Three small sensors sit in a row behind a robot's front skin, and a flat metal bracket behind them keeps them in place. Something soft has to take up the gap, so that each is pressed home in spite of tolerances.

Seen from inside, with zero at the row's middle, the sensors are at −41, −13 and +41 mm. The outer two have bodies 20 mm across, the third 12 mm. Their flat backs lie 4 mm in front of the bracket. From each back a cable tail 7 mm across runs on through the bracket, which has slots open at the top: the leads are laid in from above with their plugs already on. The bracket's flat face is about 110 x 30 mm.

The sensors weigh 8 g or less, and the robot rolls over sills indoors. One set per robot, 300 a year.

One pad for all three sensors is quicker to place than three rings, and it can't be fitted in the wrong order. It is self-adhesive foam, 106 x 24 mm, which covers the bodies out to ±51 mm and their full 20 mm height, yet stays on the bracket's face.

The foam is 6 mm thick in a 4 mm gap. Squeezed by a third, it still presses on a sensor that sits a little deep.

Closed holes would have to pass the plugs, so the pad has three slots, 7.5 mm wide and open at the top, in line with the bracket's. Each ends just below its tail, with corners of 3 mm radius. A steel-rule die cuts outline and slots in one stroke. The adhesive holds the pad to the bracket, so the two go in as one piece.

The part in CadQuery (millimetres):

```python
"""Sensor pad."""

import cadquery as cq

SONAR_X = 41
SONAR_D = 15
BEACON_X = 13
BEACON_D = 7
SENSOR_PAD = (106, 24, 6)
SENSOR_CLAMP_W, SENSOR_PASS, SENSOR_PASS_R = 30, 7.5, 3  # the leads are laid into open slots, with their plugs on

SENSORS = [(-SONAR_X, SONAR_D), (SONAR_X, SONAR_D), (-BEACON_X, BEACON_D)]  # (across the inside of the wall, hole)

pad = cq.Workplane("XY").workplane(offset=-SENSOR_PAD[2]).box(*SENSOR_PAD, centered=(True, True, False))

sensor_slots = (
    cq.Workplane("XY")
    .pushPoints([(u, (SENSOR_CLAMP_W - SENSOR_PASS) / 2) for u, d in SENSORS])
    .rect(SENSOR_PASS, SENSOR_CLAMP_W)
    .extrude(-SENSOR_PAD[2])
    .edges("|Z")
    .fillet(SENSOR_PASS_R)
)

result = pad.cut(sensor_slots)
```
